This closes the outer side of a hub-motor wheel and carries the wheel on its outer bearing. Datum: the wheel's middle plane, z outward along the fixed axle, in mm.

- Rotor ring: 84 outside, 72 bore, end face at z = 20, six M3 threads on a 78 circle. An O-ring of 69 × 1.5 seals that bore.
- Bearing 6001-2RS C3, with two rubber seals, 28 × 8, at z = 24 to 32. Its outer ring turns with the wheel.
- Encoder ring, 34 × 42 × 3, glued inside with its back at z = 25.5.
- Magnets and their spacer end at z = 15.25.
- Fixed parts inside: a board 63 across up to z = 20.6, with screw heads to z = 22 within 29 across.
- A fixed spacer, 16 across, leaves the bearing outward; its flange starts at z = 35.

The wheel carries up to 83 N and runs warm. Dusty pipe, 80 a year.

Everything here must run concentric, so the cover is turned from 6061-T6; only the screw holes are milled. It is anodised black.

A spigot of 71.96 mm centres it in the ring and ends at z = 15.5, just clear of the magnet spacer. Its groove root of 69.7 mm squeezes the cord from 1.5 to 1.15 mm, about a quarter. The 65 mm bore clears the board by 1 mm all round.

The flange is 3 mm thick and the dome's end wall 2.5 mm. Only the bearing needs more depth, so the dome stops at z = 28 and a 33 mm nave stands out to 34.5.

The bearing seat is 27.975 mm, a press fit, because a ring that turns under load creeps in a loose seat and warm aluminium opens. A lip of 17 mm bore backs the outer ring. Its 22 mm relief keeps it off the inner ring, and it leaves a narrow gap round the spacer. A 33.8 mm boss centres the encoder ring.

CAD program (CadQuery, mm):

```python
"""Side cover."""

import cadquery as cq

RING_D = 84
RING_W = 40
COVER_SCREWS, COVER_PCD = 6, 78
FLANGE_Z, DOME_D, DOME_Z, DOME_CHAMFER = 23, 68, 28, 1.5
NAVE_D, NAVE_CHAMFER = 33, 2  # the outer cover's boss, widened to take the bearing
SPIGOT_D, SPIGOT_BORE, SPIGOT_Z = 71.96, 65, 15.5
SEAL_CORD = 1.5
SEAL_Z = 17.8
SEAL_ROOT = 69.7
SEAL_GROOVE = 2
COVER_WALL = 2.5
ENCODER_BORE = 34
BOSS_D, BOSS_Z = ENCODER_BORE - 0.2, 23  # leaves 0.05 for glue in the smallest ring, with the coat on and the bearing in
BEARING_D = 28
BEARING_W = 8
BEARING_OUT = 24
BEARING_SEAT = BEARING_D - 0.025  # the middle of P7, for an outer ring that turns under load in warm aluminium
LIP_BORE, RELIEF_D, RELIEF_DEPTH = 17, 22, 0.5  # the lip backs the outer ring only
LEAD_IN = 0.5
CLEAR = {2.5: 2.7, 3: 3.4, 4: 4.5, 5: 5.5}


def turned(points):
    """A round piece, from the (radius, z) corners of half its section."""
    return cq.Workplane("XZ").polyline(points).close().revolve(360, (0, 0), (0, 1))


def round_edges(part, d, z):
    return part.edges("%CIRCLE").filter(lambda e: abs(2 * e.radius() - d) < 0.005 and abs(e.Center().z - z) < 0.005)


seat_end, floor = BEARING_OUT + BEARING_W, DOME_Z - COVER_WALL
top = seat_end + COVER_WALL

cover = turned([(0, DOME_Z), (DOME_D / 2, DOME_Z), (DOME_D / 2, FLANGE_Z), (RING_D / 2, FLANGE_Z), (RING_D / 2, RING_W / 2),
                (SPIGOT_D / 2, RING_W / 2), (SPIGOT_D / 2, SPIGOT_Z), (SPIGOT_BORE / 2, SPIGOT_Z), (SPIGOT_BORE / 2, floor), (0, floor)])

# The pilot of the encoder's ring
boss = cq.Workplane("XY", origin=(0, 0, BOSS_Z)).circle(BOSS_D / 2).extrude(floor - BOSS_Z).faces("<Z").chamfer(LEAD_IN)
nave = cq.Workplane("XY", origin=(0, 0, DOME_Z)).circle(NAVE_D / 2).extrude(top - DOME_Z).faces(">Z").chamfer(NAVE_CHAMFER)
cover = cover.union(boss).union(nave)

cover = cover.cut(turned([(0, BOSS_Z), (BEARING_SEAT / 2, BOSS_Z), (BEARING_SEAT / 2, seat_end), (RELIEF_D / 2, seat_end), (RELIEF_D / 2, seat_end + RELIEF_DEPTH),
                          (LIP_BORE / 2, seat_end + RELIEF_DEPTH), (LIP_BORE / 2, top), (0, top)]))

# O-ring groove
groove = (
    cq.Workplane("XZ")
    .moveTo((SEAL_ROOT + SEAL_CORD) / 2, SEAL_Z)
    .rect(SEAL_CORD, SEAL_GROOVE, forConstruction=True)
    .vertices()
)
groove = turned([(SEAL_ROOT / 2, SEAL_Z - SEAL_GROOVE / 2), (SEAL_ROOT / 2 + SEAL_CORD, SEAL_Z - SEAL_GROOVE / 2),
                 (SEAL_ROOT / 2 + SEAL_CORD, SEAL_Z + SEAL_GROOVE / 2), (SEAL_ROOT / 2, SEAL_Z + SEAL_GROOVE / 2)])
cover = cover.cut(groove)

cover = round_edges(cover, DOME_D, DOME_Z).chamfer(DOME_CHAMFER)
for d, z in [(SPIGOT_D, SPIGOT_Z), (BEARING_SEAT, BOSS_Z), (RING_D, FLANGE_Z)]:
    cover = round_edges(cover, d, z).chamfer(LEAD_IN)

screws = (
    cq.Workplane("XY", origin=(0, 0, FLANGE_Z))
    .polarArray(COVER_PCD / 2, 0, 360, COVER_SCREWS)
    .circle(CLEAR[3] / 2)
    .extrude(RING_W / 2 - FLANGE_Z)
)
result = cover.cut(screws)
```
